Two stacks of hydraulic valves, for a band saw's lift and its vise, share one pump through this part. It stands on the oil tank's lid.

Datum: the middle of four M8 threads in the lid at x ±35, y ±24 mm; z is up.
- Stacks: ISO 4401 size 03 faces, lift toward −x, vise toward +x. Each is 164 mm high and, with its coils, 213 mm long in x.
- The deck is 260 mm above the lid.
- Hoses, all G1/4: pump at the +x end, tank return at the −x end, each stack's A toward −y and B toward +y.
- A G1/4 gauge for pump pressure stands between the stacks.
- A G1/4 pressure switch at the +x end reads the vise's B line, below its stack.

Mineral oil at up to 40 bar, 5.9 L/min. 300 a year.

The valves' length sets the block's. Their faces are 220 mm apart, which leaves 7 mm between the coils, and the block is 320 x 70 x 60 mm. With a stack on it, 36 mm stay free under the deck.

It is milled from C45, which gives the valve bolts sound M5 threads 12 mm deep, and is then blackened.

Pump and tank galleries, 8 mm in diameter, run side by side. Each is gun-drilled 278 mm from its own end and stops 42 mm short of the other, so its only open end is the hose port and no plugs are needed. The oil moves at 98 cm³/s / 0.5 cm² = 2 m/s.

The 6 mm drillings for A and B pass down between the galleries to cross ports 16 mm above the base. The wall there is 3.4 mm: 4 N/mm² x 8 / (2 x 3.4) = 4.7 N/mm². A 6 mm drilling from the +x end meets the vise's B port for the switch.

The part in CadQuery (millimetres):

```python
"""Manifold."""

import math
import cadquery as cq

MANIFOLD_L = 320
MANIFOLD_W = 70
MANIFOLD_H = 60
STATIONS = (-110, 110)  # lift, vise
MANIFOLD_SCREWS = [(x, y) for x in (-35, 35) for y in (-24, 24)]
NG6_BOLTS = [(-20.25, 15.5), (20.25, 16.25), (20.25, -16.25), (-20.25, -15.5)]  # ISO 4401 size 03
NG6_PORTS = {"P": (1.25, -10.4), "A": (-7.55, 0), "T": (1.25, 10.4), "B": (9.95, 0)}
GALLERY_D, GALLERY_Z, GALLERY_END, DRILLING_D, PORT_Z, NG6_PIN = 8, 32, STATIONS[1] + 8, 6, 16, (12.75, -16.25)
GRIP_PORT = (12, PORT_Z)
G14 = 13.16
PORT_DEPTH = 13
PITCHES = {G14: 1.337, 5: 0.8}


def holes(body, axis, places, d, start, end):
    plane, origin, way = {
        "x": ("YZ", (start, 0, 0), 1),
        "y": ("XZ", (0, start, 0), -1),  # the normal of XZ is -y
        "z": ("XY", (0, 0, start), 1),
    }[axis]
    drills = cq.Workplane(plane, origin=origin).pushPoints(places).circle(d / 2).extrude(way * (end - start))
    return body.cut(drills)


def core_drill(d, pitch):
    return round(d - pitch + 0.01, 1)


def tapped(body, axis, places, d, start, end):
    """Blind threads from start to end; the core drill goes three pitches further."""
    pitch = PITCHES[d]
    body = holes(body, axis, places, d, start, end)
    return holes(body, axis, places, core_drill(d, pitch), end, end + math.copysign(3 * pitch, end - start))


half, side = MANIFOLD_L / 2, MANIFOLD_W / 2
manifold = cq.Workplane("XY").box(MANIFOLD_L, MANIFOLD_W, MANIFOLD_H, centered=(True, True, False))

for name, end in (("P", 1), ("T", -1)):  # each gallery is drilled from its own end
    y = NG6_PORTS[name][1]
    manifold = holes(manifold, "x", [(y, GALLERY_Z)], GALLERY_D, end * half, -end * GALLERY_END)
    manifold = tapped(manifold, "x", [(y, GALLERY_Z)], G14, end * half, end * (half - PORT_DEPTH))

for x in STATIONS:  # NG6 subplate faces
    manifold = tapped(manifold, "z", [(x + u, v) for u, v in NG6_BOLTS], 5, MANIFOLD_H, MANIFOLD_H - 12)
    manifold = holes(manifold, "z", [(x + NG6_PIN[0], NG6_PIN[1])], 4, MANIFOLD_H - 5, MANIFOLD_H)
    for name, (u, v) in NG6_PORTS.items():
        manifold = holes(manifold, "z", [(x + u, v)], DRILLING_D, GALLERY_Z if name in "PT" else PORT_Z, MANIFOLD_H)
    for name, way in (("A", -1), ("B", 1)):
        at = [(x + NG6_PORTS[name][0], PORT_Z)]
        manifold = holes(manifold, "y", at, GALLERY_D, way * side, -way * DRILLING_D / 2)
        manifold = tapped(manifold, "y", at, G14, way * side, way * (side - PORT_DEPTH))

manifold = holes(manifold, "x", [GRIP_PORT], DRILLING_D, half, STATIONS[1] + NG6_PORTS["B"][0])
manifold = tapped(manifold, "x", [GRIP_PORT], G14, half, half - PORT_DEPTH)  # pressure switch
manifold = tapped(manifold, "z", [(0, NG6_PORTS["P"][1])], G14, MANIFOLD_H, MANIFOLD_H - PORT_DEPTH)  # gauge
manifold = holes(manifold, "z", [(0, NG6_PORTS["P"][1])], DRILLING_D, GALLERY_Z, MANIFOLD_H)
manifold = holes(manifold, "z", MANIFOLD_SCREWS, 9, 0, MANIFOLD_H)

result = manifold
```
